This is the last big piece of a robot's wrist: it bends ±122.5° and carries the tool's gear unit. 100 a year.

Datum: wrist centre, x along the bending axis, y toward the tool.
- Between its arms sits a barrel of 138 mm diameter, from x = −65 to 65.
- Left: gear unit with a 160 spigot, seat at x = −122, twelve M8 on 180. A domed cover goes over it, with four M5 on 208.
- Right: ball bearing 50 × 72 × 12 at x = 74 to 86, with a 62 mm seal inside it.
- Front: gear unit with a 156 spigot, seat at y = 194, reaching back to y = 142, eight M8 on 176.
- Three gears, 56 mm across the teeth, run in oil at x = 94 to 108, on axes at y = 0, 52 and 104. The last has two bearings 20 × 37 × 9 at x = 43 to 52 and 79 to 88, and it drives a bevel gear on the tool axis by another like it, both with a pitch circle of 46 mm. The middle gear turns on a 15 mm pin, pressed into the right arm.
- Behind the barrel runs a neck, 80 to 84 mm high as far as y = −150. A polyurethane pad on its top and another underneath, at y = −135 and z = ±44, stop the nose's cone at 124°.

The drive gives 3 kN·m at peak.

The gear units, bearings and gears have to keep their places under 3 kN·m, so fork and nose are one ductile iron casting. Sand casting suits the round, closed shape.

The arms stand at x = ±68, which clears the barrel by 3 mm a side. The left cheek is a 220 mm disc round the gear unit. The right cheek is egg-shaped and wraps all three gears. They run in overlapping 84 mm pockets, milled 23 deep from a flat face at x = 116, where a cover seals in the oil.

The nose is 204 mm across and bored to y = 141, so the tool's gear unit sits close to the wrist centre. A room behind it holds the bevel gears. Left as cast, with its back wall at y = 79.5, it would leave 1.5 mm to the pitch circle; the teeth take about 1 mm of that, and sand casting can be out by more than the rest. So the core leaves 4 mm of stock, and the room is milled through the nose to 70 × 50 mm and y = 79, which keeps it 1 mm off the teeth. The outside behind it lies at y = 74 at z = 0, where the mould parts, and at y = 74.5 at z = ±25. That keeps 1° of draft, leaves a wall of 4.5 to 5 mm and clears the barrel by 5 mm.

Both cheeks are thickest at the parting plane, which gives them draft. A small flat on the right cheek's back lets the casting stand for machining, and a few bolt holes are drilled right through to hold it down.

The model, in CadQuery:

```python
"""Swing frame."""

import math
import cadquery as cq

FLANGE = 240
PITCH = {5: 0.8, 6: 1, 8: 1.25}
TAP_DRILL = {5: 4.2, 6: 5, 8: 6.8, 12: 10.2}
DRAFT = math.tan(math.radians(2))
LEAD_IN = 0.5
SPIGOT_PLAY = 0.04  # H7 seats for the pilots of motors and reducers
SNUG = 0.01  # bearing seats
GAUGE_PIN = 5

# The reducers of axes 5 and 6
CASE_5, RIM_5 = 160, 60
CASE_6, RIM_6, LONG_6 = 156, 24, 76

GEAR_MODULE = 2
SIDE_GEAR = 26
SIDE_BEARING = (20, 37, 9)
IDLER_BEARING = (15, 28, 7)
CHEEK_BEARING = (50, 72, 12)
BORE_CLIP = (39, 1.5, 1.6)
CHEEK_SEAL = (50, 62, 5)
SIDE_SEAT = SIDE_BEARING[1] - SNUG
SIDE_SEATS = (43, 79)
SIDE_Y = 2 * SIDE_GEAR * GEAR_MODULE
BORE_CLIP_X = SIDE_SEATS[1] + SIDE_BEARING[2]
A5_FACE = -62
A6_FACE = FLANGE - 22
TRUNNION_X = (41, 92)
LEFT_CHEEK_D = 220
SIDE_SHOULDER = 33
FORK_IN, LEFT_CHEEK, RIGHT_CHEEK, NOSE_D = 68, A5_FACE - RIM_5, 116, 204
CHEEK_BEARING_X, NOSE_PLUG = TRUNNION_X[1] - 6 - CHEEK_BEARING[2], (0, 134, 99)
NOSE_FACE, NOSE_FLOOR = A6_FACE - RIM_6, A6_FACE - LONG_6 - 1
BEVEL_ROOM = (70, 50, NOSE_FLOOR - SIDE_Y + 25)  # along x, along z, and deep; milled, as the bevel gears' teeth pass within 1 mm of it
EGG = [(-62, 62), (30, 90), (112, 74)]  # circles (y, radius) that the right cheek wraps
SIDE_COVER_SCREWS = [(-92, 0), (40, 70), (40, -70), (174, 0)]


def polar(radius, angle):
    return radius * math.cos(math.radians(angle)), radius * math.sin(math.radians(angle))


def circle_of(pcd, count, start=0.0):
    return [polar(pcd / 2, start + 360 * k / count) for k in range(count)]


def outline_round(circles):
    """The outline round a row of circles on the y axis, in the plane x = 0."""
    turns = [math.degrees(math.acos((r0 - r1) / (y1 - y0))) for (y0, r0), (y1, r1) in zip(circles, circles[1:])]
    last = len(circles) - 1

    def on(k, angle):
        y, z = polar(circles[k][1], angle)
        return circles[k][0] + y, z

    outline = cq.Workplane("YZ").moveTo(*on(0, -turns[0])).threePointArc(on(0, 180), on(0, turns[0]))
    for k in range(1, last + 1):
        outline = outline.lineTo(*on(k, turns[k - 1]))
        if k < last:
            outline = outline.threePointArc(on(k, (turns[k - 1] + turns[k]) / 2), on(k, turns[k]))
    outline = outline.threePointArc(on(last, 0), on(last, -turns[-1]))
    for k in range(last - 1, -1, -1):
        outline = outline.lineTo(*on(k, -turns[k]))
        if k > 0:
            outline = outline.threePointArc(on(k, -(turns[k - 1] + turns[k]) / 2), on(k, -turns[k - 1]))
    return outline.close()


def cheek(circles, inside, outside):
    """A cheek between two values of x, flat outside and thickest at the parting z = 0."""
    lean = math.copysign(120 * DRAFT * 0.6, inside)
    slab = (
        cq.Workplane("XZ")
        .polyline([(outside, -120), (inside + lean, -120), (inside, 0), (inside + lean, 120), (outside, 120)])
        .close()
        .extrude(300, both=True)
    )
    return outline_round(circles).extrude(2 * outside).intersect(slab)


def seat(mouth, d, depth):
    """A bore with a lead-in, from a workplane that faces into the metal."""
    at, way = mouth.plane.origin, mouth.plane.zDir
    bore = cq.Workplane(obj=cq.Solid.makeCylinder(d / 2, depth, at, way))
    return bore.union(cq.Workplane(obj=cq.Solid.makeCone(d / 2 + LEAD_IN, d / 2, LEAD_IN, at, way)))


def tapped(mouths, m, depth):
    """Blind threads, with the tap drill running on below them."""
    thread = mouths.circle(m / 2).extrude(depth)
    return thread.union(mouths.circle(TAP_DRILL[m] / 2).extrude(depth + 3 * PITCH[m]))


# The casting
nose = (
    cq.Workplane("XY")
    .polyline([(0, 74.2), (32, 75), (96, 118), (NOSE_D / 2, 130), (NOSE_D / 2, NOSE_FACE), (0, NOSE_FACE)])
    .close()
    .revolve(360, (0, 0, 0), (0, 1, 0))
)
# the wall behind the bevel gears
wall = (
    cq.Workplane("YZ")
    .polyline([(74, 0), (74.6, 30), (122, 62), (122, -62), (74.6, -30)])
    .close()
    .extrude(80, both=True)
)
frame = (
    cheek([(0, LEFT_CHEEK_D / 2), (112, 76)], -FORK_IN, LEFT_CHEEK)
    .union(cheek(EGG, FORK_IN, RIGHT_CHEEK))
    .union(nose)
    .union(wall)
)

shoulder = cq.Face.makeFromWires(
    cq.Wire.makePolygon(
        [
            cq.Vector(LEFT_CHEEK - 10, 104, 0),
            cq.Vector(LEFT_CHEEK - 10, 220, 0),
            cq.Vector(-NOSE_D / 2 - 4, 220, 0),
            cq.Vector(-NOSE_D / 2 - 1, 190, 0),
            cq.Vector(LEFT_CHEEK, 112, 0),
        ],
        close=True,
    )
)
for way in (1, -1):
    prism = cq.Solid.extrudeLinear(shoulder, cq.Vector(DRAFT, 0, way) * 120)
    frame = frame.cut(cq.Workplane(obj=prism))

plug_face = cq.Solid.makeCone(22, 22 + 0.3 * 8, 8, cq.Vector(*NOSE_PLUG), cq.Vector(0, 0, 1))
frame = frame.cut(cq.Workplane(obj=plug_face))

# Workplanes on the machined faces, all facing into the metal
left = cq.Workplane("YZ", origin=(LEFT_CHEEK, 0, 0))
right = cq.Workplane("ZY", origin=(RIGHT_CHEEK, 0, 0))
front = cq.Workplane("XZ", origin=(0, NOSE_FACE, 0))
plug = cq.Workplane("YX", origin=NOSE_PLUG)

# Left cheek
frame = frame.cut(seat(left, CASE_5 + SPIGOT_PLAY, -LEFT_CHEEK - FORK_IN + 1))

# Right cheek
gear_floor = TRUNNION_X[1] + 1
for y in (0, SIDE_Y / 2, SIDE_Y):
    frame = frame.cut(right.center(0, y).circle(84 / 2).extrude(RIGHT_CHEEK - gear_floor))
frame = (
    frame
    .cut(seat(cq.Workplane("ZY", origin=(gear_floor, 0, 0)), CHEEK_BEARING[1] - SNUG, 7 + CHEEK_BEARING[2]))
    .cut(seat(cq.Workplane("ZY", origin=(CHEEK_BEARING_X, 0, 0)), CHEEK_SEAL[1], 8))
    .cut(seat(cq.Workplane("ZY", origin=(gear_floor, SIDE_Y, 0)), SIDE_SEAT, gear_floor - SIDE_SEATS[0]))
    .cut(cq.Workplane("ZY", origin=(SIDE_SEATS[0], SIDE_Y, 0)).circle(SIDE_SHOULDER / 2).extrude(10))
    .cut(seat(cq.Workplane("ZY", origin=(gear_floor, SIDE_Y / 2, 0)), IDLER_BEARING[0] - SNUG, 19))
)

# Front
long, wide, deep = BEVEL_ROOM
bevel_room = cq.Workplane("XY").box(long, deep, wide).edges("|Y").fillet(11).translate((0, NOSE_FLOOR - deep / 2, 0))
frame = frame.cut(seat(front, CASE_6 + SPIGOT_PLAY, NOSE_FACE - NOSE_FLOOR)).cut(bevel_room)

# a flat to stand on
heel_y = EGG[0][0] - EGG[0][1] + 2
frame = frame.cut(cq.Workplane("XY").box(76, 3, 50).translate(((FORK_IN + RIGHT_CHEEK) / 2, heel_y - 1.5, 0)))

# The zero of an axis, which a mastering cartridge's pin feels for
frame = frame.cut(
    cq.Workplane("XZ", origin=(-82, -LEFT_CHEEK_D / 2 + 2, 0)).circle((GAUGE_PIN + 1) / 2).extrude(3)
)

# Screws of the reducers, the dome and the side cover
case_5 = circle_of(180, 12, 15)
case_6 = circle_of(176, 8, 22.5)
frame = (
    frame
    .cut(tapped(left.pushPoints(case_5), 8, 16))
    .cut(tapped(left.pushPoints(circle_of(208, 4)), 5, 12))
    .cut(tapped(front.pushPoints(case_6), 8, 16))
    .cut(tapped(right.pushPoints([(z, y) for y, z in SIDE_COVER_SCREWS]), 6, 12))
)

# drilled right through, to hold the casting down
left_pilots = left.pushPoints([p for p in case_5 if -50 < p[0] < 0])
front_pilots = front.pushPoints([p for p in case_6 if abs(p[0]) < 50])
frame = (
    frame
    .cut(left_pilots.circle(TAP_DRILL[8] / 2).extrude(-LEFT_CHEEK - FORK_IN))
    .cut(front_pilots.circle(TAP_DRILL[8] / 2).extrude(86))
)

# Nose plug
frame = frame.cut(plug.circle(12 / 2).extrude(12)).cut(plug.circle(TAP_DRILL[12] / 2).extrude(76))

# Groove of the bore clip
frame = frame.cut(
    cq.Workplane("YZ", origin=(BORE_CLIP_X, SIDE_Y, 0)).circle(BORE_CLIP[0] / 2).extrude(BORE_CLIP[2])
)

result = frame
```
